- Covers the end stop and two sensors at the end of a module. 300 a year; no moulds.
- Datum: the cam's axis on the end plate's face; x across, y up.
- End plate: 102 wide, y = −35 to 52, M4 threads 7.1 deep at (±44.5, 45) and (±33, −29.5).
- Inside: an arm turning at 30 mm radius; a buffer 20 mm across at (0, 32), its pin reaching 24.5 mm out; sensors out to 41 mm radius, 21.5° either side of vertical; a lead clip screwed at (28.5, 6).
- A 3 mm lead leaves on the +x side at y = −6, about 4 mm from the plate, through a rubber grommet with a 5 mm neck for a 1.5 mm panel. It must be replaceable with its plugs on.
- Grippers overhead at y = 55: stay below them.
- It may stand out up to 40 mm.

The lead's plugs are far wider than a 5 mm hole, so the lead can't be threaded through one. I open the hole to the rim instead: a 5 mm notch in the side wall, into which the grommet slides as the cap goes on. A 10 mm recess thins the wall there from 3 to 1.5 mm to suit the grommet.

The stop pin sets the depth. It reaches 24.5 mm, so the pocket is 25 deep, and with a 3 mm roof the cap is 28 mm long. The pocket's outline is cut in at the corners. It leaves the arm, buffer and sensors free but keeps solid metal round the four screws, whose heads are sunk 9 mm so that M4 × 25 screws enter the plate by 6.

The outside follows the end plate, so the top at y = 52 stays under the grippers. It is pocketed from 6061-T6 plate, with 8 mm corner radii for a cutter that has to reach 25 mm down.

CAD program (OpenSCAD, mm):

```openscad
// End cap. The rim is z = 0.

$fn = 96;
eps = 0.01;

CLEARANCE = 4.5;  // M4
COUNTERBORE = 8;
LEAD_IN = 0.3;
EDGE = 0.4;

// Each point and its twin across the middle.
function mirrored(points) = [for (p = points, side = [1, -1]) [side * p[0], p[1]]];

WIDTH = 102;
BELOW = 35;
BODY_CORNER = 1;
PLATE_TOP = 52;
PLATE_CHAMFER = 2;
CAP_L = 28;
CAP_WALL = 3;
POCKET_R = 8;
CAP_ROOM = [[14, -32], [48, -15], [48, 31], [30, 49], [-30, 49], [-48, 31], [-48, -15], [-14, -32]];
CAP_SCREWS = mirrored([[44.5, 45], [33, -29.5]]);
CAP_SINK = 9;
LEAD_LEVEL = -6;
GROMMET_AT = 4.2;
GROMMET_HOLE = 5;
GROMMET_PANEL = 1.5;
GROMMET_RECESS = 10;

// A counterbored hole with a chamfered mouth, going up from z = 0.
module counterbored(sink, thickness) {
    rotate_extrude()
        polygon([
            [0, -eps],
            [COUNTERBORE / 2 + LEAD_IN, -eps],
            [COUNTERBORE / 2 + LEAD_IN, 0],
            [COUNTERBORE / 2, LEAD_IN],
            [COUNTERBORE / 2, sink],
            [CLEARANCE / 2, sink],
            [CLEARANCE / 2, thickness + eps],
            [0, thickness + eps]
        ]);
}

// Outline of the end cap.
module plate_outline() {
    side = WIDTH / 2;
    hull()
        for (m = [0, 1])
            mirror([m, 0])
                polygon([
                    [0, -BELOW],
                    [side - BODY_CORNER, -BELOW],
                    [side, BODY_CORNER - BELOW],
                    [side, PLATE_TOP - PLATE_CHAMFER],
                    [side - PLATE_CHAMFER, PLATE_TOP],
                    [0, PLATE_TOP]
                ]);
}

// A plate with the edges of both faces broken; its outline is convex.
module slab(z0, z1) {
    hull() {
        translate([0, 0, z0])
            linear_extrude(z1 - z0)
                offset(delta = -EDGE) children();
        translate([0, 0, z0 + EDGE])
            linear_extrude(z1 - z0 - 2 * EDGE)
                children();
    }
}

module room(outline, radius = POCKET_R) {
    offset(r = radius) offset(delta = -radius) polygon(outline);
}

// A slot that goes into the +x side, open at the rim.
module notch(width, depth) {
    translate([WIDTH / 2 - depth, LEAD_LEVEL, 0])
        rotate([90, 0, 90])
            linear_extrude(depth + eps)
                hull()
                    for (side = [1, -1])
                        translate([0, side * GROMMET_AT]) circle(d = width);
}

difference() {
    slab(-CAP_L, 0) plate_outline();

    translate([0, 0, CAP_WALL - CAP_L])
        linear_extrude(CAP_L - CAP_WALL + eps)
            room(CAP_ROOM);

    for (p = CAP_SCREWS)
        translate([p[0], p[1], -CAP_L])
            counterbored(CAP_SINK, CAP_L);

    // the notch that the lead's grommet slides into
    notch(GROMMET_RECESS, CAP_WALL - GROMMET_PANEL);
    notch(GROMMET_HOLE, CAP_WALL + 1);
}
```
